Design the cover in front of a servomotor's drive-end bearing. It closes the opening through which the bearing's circlip is fitted, and a rotating seal runs against it.

Positions are behind the motor's flange face:
- The shield has a seat at 12 and a bore of 76 behind it, with four M5 threads on a 92 circle at 45°, open at the back onto the bearing. An O-ring of 2 mm cord must fit that joint.
- The bearing's front face is at 22. Its circlip turns with the shaft from 20.25 on, and sweeps about 55 across.
- The shaft is 45 across here and turns at 3,000 rpm.
- The seal ring, 62 across and greased, occupies 5.5 to 11. Its lip presses rearward on a face at 11.

Nothing may reach the flange face, since the machine sits there. Coolant spray comes from the front. Quantity: 1,500 a year.

Every working face is round and has to run true to the shaft, so this is a lathe part: 6061 from thick-walled tube, with the four holes drilled in a jig.

A spigot 8 long centres it in the 76 bore and carries the O-ring's groove. The spigot ends at 20, only 0.25 from the turning circlip, so I bore a pocket 62 wide and 4 deep into its end. The shaft's hole is 46, half a millimetre clear all round.

The seal's running face lies at 11 in a recess of 64. The recess is 2 deep and shields the lip from direct spray. The face is left bare and smooth from the tool. The cover's front is at 9, so its flange is 3 thick under the screws. M5 button heads then end at 6.25 behind the flange face, clear of the machine. The screws are 12 long and end at 21, 1 short of the bearing. Their threads lie outside the O-ring, so they go in with thread locker, which keeps the coolant out. A 6 mm radius rounds the front edge.

The model, in FreeCAD:

```python
"""Bearing cover. Shuts the hole through which the bearing is pressed on and clipped, and gives the gamma ring its running face."""

import math
import FreeCAD as App
import Part
from FreeCAD import Vector

REGISTER_PLAY = 0.07  # of the spigot in the shield's bore, on the diameter
CLEAR = {3: 3.4, 4: 4.5, 5: 5.5, 6: 6.6, 8: 9.0}
EDGE = 0.5  # lead-in chamfers
HUB_D, HUB_Z, HUB_T, HUB_BLEND, HUB_LAND, HUB_PCD = 114, 9, 3, 6, 0.8, 92  # the hub is the bearing's cover
GAMMA_SEAT_D = 64
GAMMA_SEAT_Z = 11
HUB_PILOT, SHAFT_HOLE_D, CLIP_ROOM_D, CLIP_ROOM_L = 76, 46, 62, 4
REGISTER_L = 8
GROOVE_W = 2.8
GROOVE_DEPTH = 1.5
GROOVE_Z = 2.5
HUB_SEAT_Z = HUB_Z + HUB_T


def polar(r, degrees):
    return r * math.cos(math.radians(degrees)), r * math.sin(math.radians(degrees))


HUB_HOLES = [polar(HUB_PCD / 2, 45 + 90 * k) for k in range(4)]


def register_profile(d, z, way):
    """A spigot from its root at z to its tip, with the O-ring's groove."""
    r, g = (d - REGISTER_PLAY) / 2, d / 2 - GROOVE_DEPTH
    steps = [(r, 0), (r, GROOVE_Z), (g, GROOVE_Z), (g, GROOVE_Z + GROOVE_W), (r, GROOVE_Z + GROOVE_W), (r, REGISTER_L - EDGE), (r - EDGE, REGISTER_L)]
    return [(a, z + way * b) for a, b in steps]


def gamma_seat_profile():
    r = GAMMA_SEAT_D / 2
    return [(r + EDGE, HUB_Z), (r, HUB_Z + EDGE), (r, GAMMA_SEAT_Z)]


def cover_bore_profile():
    """From the spigot's end to the front: the circlip's room, and the shaft's hole."""
    end = HUB_SEAT_Z + REGISTER_L
    return [(CLIP_ROOM_D / 2, end), (CLIP_ROOM_D / 2, end - CLIP_ROOM_L), (SHAFT_HOLE_D / 2, end - CLIP_ROOM_L), (SHAFT_HOLE_D / 2, GAMMA_SEAT_Z)]


HUB_DROP = HUB_T - HUB_LAND
HUB_FACE_R = HUB_D / 2 - math.sqrt(HUB_BLEND ** 2 - (HUB_BLEND - HUB_DROP) ** 2)

profile = [(HUB_D / 2, HUB_Z + HUB_DROP), (HUB_D / 2, HUB_SEAT_Z), *register_profile(HUB_PILOT, HUB_SEAT_Z, 1), *cover_bore_profile(), *gamma_seat_profile()[::-1], (HUB_FACE_R, HUB_Z)]
points = [Vector(r, 0, z) for r, z in profile]
half = math.acos((HUB_BLEND - HUB_DROP) / HUB_BLEND) / 2
middle = Vector(HUB_FACE_R + HUB_BLEND * math.sin(half), 0, HUB_Z + HUB_BLEND * (1 - math.cos(half)))
blend = Part.Arc(points[-1], middle, points[0]).toShape()
face = Part.Face(Part.Wire(Part.makePolygon(points).Edges + [blend]))
cover = face.revolve(Vector(0, 0, 0), Vector(0, 0, 1), 360)

holes = [Part.makeCylinder(CLEAR[5] / 2, HUB_T + 2, Vector(x, y, HUB_Z - 1)) for x, y in HUB_HOLES]

result = cover.cut(holes)
Part.show(result)
```
